- Holds the rear end of a round linear motor and bolts it to a machine. 300 a year.
- Datum: the block's outer face and the motor's axis.
- Motor body: 56.94 mm diameter, end face 3 mm inside the datum face. Its middle 48 mm must stay open.
- Connector pedestal on top of the body: 27 mm square, centred 21 mm from the datum face. Its foot spreads to 16.3 mm each side, 23.4 mm above the axis. The block goes on from the rear.
- Cable plugs swing 35.6 mm above the axis.
- Machine: four M8 screws on a 46.5 mm square; or brackets with two M6 screws per side, 15 mm apart, 17.5 mm from the datum face.
- Four 5 mm tie rods on a 58 × 33 mm rectangle, 1.5 kN each. Their nuts lie flush: head 8.5 × 3 mm, body 7 mm, 16 long overall.
- Peak thrust 643 N; water jets.

The block must surround the body, clear the pedestal and carry three screw patterns. I mill it from 6061-T6 bar and anodise it.

It is 70 mm square, so its top stays 0.6 mm under the plugs. The pedestal ends 34.5 mm from the outer face, so the block is 35 thick. A notch 34 wide, open to the inner face, lets it slide on from the rear and leaves a 4 mm bridge at the outer face.

The 57 mm seat ends at a 3 mm lip with a 51 mm opening. The lip takes the rods' 6 kN on the body's rim.

The M8 corners lie 32.88 mm from the axis: 32.88 − 4 − 28.5 leaves 0.38 mm to the seat. I tap these holes before boring the seat, let the body back the web, and limit the screws to 8 N m. The M6 side holes break into the seat, so their screws may enter 6.5 mm at most.

The part in CadQuery (millimetres):

```python
"""Rear block. Outer face at z = 0, the motor's axis along z, its top toward +y."""

import math
import cadquery as cq

EDGE, BREAK = 0.5, 0.3  # lead-in chamfer; the same on thin walls
CORE = {2.5: 2.05, 4: 3.3, 5: 4.2, 6: 5, 8: 6.8, 16: 14}  # tap drills
POINT = 140  # drill point angle
BLOCK, BLOCK_R = 70, 12
REAR_T = 35
BEVEL_L, BEVEL_ANGLE = 5, 15
LIP_T, LIP_D, LIP_CHAMFER = 3, 51, 2
MOUNT_SQUARE, MOUNT_M, MOUNT_SINK = 46.5, 8, 0.2  # end faces to ISO 15552, 50 mm bore
MOUNT_TAP, MOUNT_DRILL = 16, 19  # the forcer backs the web between thread and seat; screws take 8 N m
SIDE_PITCH, SIDE_M, SIDE_TAP = 15, 6, 12  # halfway along the block; they open into the bore, so screws enter 6.5 at most
NOTCH_W, NOTCH_L, NOTCH_R, NOTCH_FLOOR = 34, 31, 4.5, 22  # room for the connector's pedestal
ROD_Y = 58
ROD_Z = 33
ROD_HOLE = 5.5
NUT_SEAT = 8.6
NUT_L = 16
NUT_HEAD = 3
NUT_HOLE = 7.2
FORCER_D = 57


def point_length(d):
    return d / 2 / math.tan(math.radians(POINT / 2))


def revolved(profile):
    """The solid turned about z, from (diameter, z) corners."""
    return cq.Workplane("XZ").polyline([(d / 2, z) for d, z in profile]).close().revolve(360, (0, 0, 0), (0, 1, 0))


def tapped_hole(m, tap, drill, sink):
    """A blind tapped hole below z = 0, with the drill's point and a chamfered mouth."""
    return revolved([(0, 0), (m + 2 * sink, 0), (m, -sink), (m, -tap), (CORE[m], -tap), (CORE[m], -drill),
                     (0, -drill - point_length(CORE[m]))])


thickness = REAR_T
outer_face = cq.Workplane("XY")

# Block, bevelled toward the outer face
outline = cq.Sketch().rect(BLOCK, BLOCK).vertices().fillet(BLOCK_R)
bevel = cq.Workplane("XY", origin=(0, 0, -BEVEL_L)).placeSketch(outline).extrude(BEVEL_L, taper=BEVEL_ANGLE)
block = (
    cq.Workplane("XY", origin=(0, 0, -thickness))
    .placeSketch(outline)
    .extrude(thickness - BEVEL_L)
    .union(bevel)
)

# Bore for the forcer, behind the lip
block = block.cut(revolved([(0, 0), (LIP_D + 2 * LIP_CHAMFER, 0), (LIP_D, -LIP_CHAMFER), (LIP_D, -LIP_T), (FORCER_D, -LIP_T),
                            (FORCER_D, EDGE - thickness), (FORCER_D + 2 * EDGE, -thickness), (0, -thickness)]))

# Tie rods and their nuts
block = (
    block.copyWorkplane(outer_face)
    .rarray(ROD_Y, ROD_Z, 2, 2)
    .cboreHole(ROD_HOLE, NUT_HOLE, NUT_L + EDGE)
    .copyWorkplane(outer_face)
    .rarray(ROD_Y, ROD_Z, 2, 2)
    .circle(NUT_SEAT / 2)
    .cutBlind(-NUT_HEAD)
)

# Mounting threads
mount = tapped_hole(MOUNT_M, MOUNT_TAP, MOUNT_DRILL, MOUNT_SINK).val()
block = block.cut(
    cq.Workplane("XY").rarray(MOUNT_SQUARE, MOUNT_SQUARE, 2, 2).eachpoint(lambda loc: mount.moved(loc), True)
)

# Side threads
for side in (1, -1):
    side_face = cq.Workplane(cq.Plane((side * BLOCK / 2, 0, -thickness / 2), (0, 1, 0), (side, 0, 0)))
    block = (
        block.copyWorkplane(side_face)
        .pushPoints([(SIDE_PITCH / 2, 0), (-SIDE_PITCH / 2, 0)])
        .cskHole(SIDE_M, SIDE_M + 2 * BREAK, 90, SIDE_TAP)
    )

# Connector notch
notch = (
    cq.Workplane("XZ", origin=(0, NOTCH_FLOOR, -thickness))
    .rect(NOTCH_W, 2 * NOTCH_L)
    .extrude(-BLOCK / 2)
    .edges("|Y")
    .fillet(NOTCH_R)
)
result = block.cut(notch)
```
